A robot controller and a valve block need a place inside a machine frame, low down behind a lift-out panel.

The shelf rests on two level rails, each 80 mm wide, at the front and back of a frame 1,200 mm deep. Take the frame's front face and the shelf's centreline as datum. The rails have M5 threads 200 mm either side of the centreline, at 40 and 1,160 mm back. The front panel's folded edge needs the first 20 mm.

The controller weighs 10 kg. Its four M5 feet are on 414 × 240 mm, centred 620 mm back, and its base plate is 434 mm wide. The valve block has two M5 holes 48 mm apart, front to back, centred 150 mm right of the centreline and 200 mm back. Uprights and cables leave at least 300 mm free on either side of the centreline. It is dry in there. Forty a year.

The rails leave a free span of 1,040 mm with 10 kg near its middle. A flat 2 mm sheet would sag more than 30 mm, so I turn up both long edges by 35 mm. That makes a shallow channel: the controller then bends it about 0.2 mm, at some 17 MPa.

It is laser-cut from 2 mm galvanised steel, which needs no paint in a dry frame, and takes two bends. The width of 500 mm leaves 496 between the edges for the 434 mm base plate. The length of 1,150 mm starts 25 mm behind the front face, 5 clear of the panel's edge, and still covers most of both rails.

The four holes over the rail threads are 6.5 mm, so the shelf can shift a little on a welded frame. The six for controller and valve are 5.5 mm and take nuts below.

The part in CadQuery (millimetres):

```python
"""Controller shelf."""

import cadquery as cq

BOTH = (-1, 1)
CLEAR = {3: 3.4, 4: 4.5, 5: 5.5, 6: 6.6, 8: 9.0, 10: 11.0}  # ISO 273 medium
DEPTH = 1200
TUBE = 80
SHELF_X, SHELF_W, CONTROLLER, CONTROLLER_AT, VALVE_AT = 1150, 500, (390, 300, 135), (1150, 620), (1300, 200)
SHELF_H, SHELF_T = 35, 2


def corners(pitch):
    return [(i * pitch[0] / 2, j * pitch[1] / 2) for i in BOTH for j in BOTH]


def folded_blank(width, z0, radius):
    """Block along the shelf with its two lower long edges rounded."""
    return (
        cq.Workplane("XY", origin=(0, DEPTH / 2, z0))
        .box(width, DEPTH - 50, SHELF_H - z0, centered=(True, True, False))
        .edges("|Y and <Z")
        .fillet(radius)
    )


SHELF_SCREWS_X = (SHELF_X - 200, SHELF_X + 200)
CONTROLLER_SCREWS = corners((CONTROLLER[0] + 24, CONTROLLER[1] - 60))
VALVE_SCREWS = [(0, s * 24) for s in BOTH]
SHELF_HOLES = [
    (at[0] - SHELF_X + x, at[1] + y)
    for at, spots in ((CONTROLLER_AT, CONTROLLER_SCREWS), (VALVE_AT, VALVE_SCREWS))
    for x, y in spots
]

# Bent sheet with an inside radius of one thickness
shelf = folded_blank(SHELF_W, 0, 2 * SHELF_T).cut(
    folded_blank(SHELF_W - 2 * SHELF_T, SHELF_T, SHELF_T)
)

frame_holes = (
    cq.Workplane("XY")
    .pushPoints([(x - SHELF_X, y) for x in SHELF_SCREWS_X for y in (TUBE / 2, DEPTH - TUBE / 2)])
    .circle((CLEAR[5] + 1) / 2)
    .extrude(SHELF_T)
)
device_holes = cq.Workplane("XY").pushPoints(SHELF_HOLES).circle(CLEAR[5] / 2).extrude(SHELF_T)

result = shelf.cut(frame_holes).cut(device_holes)
```
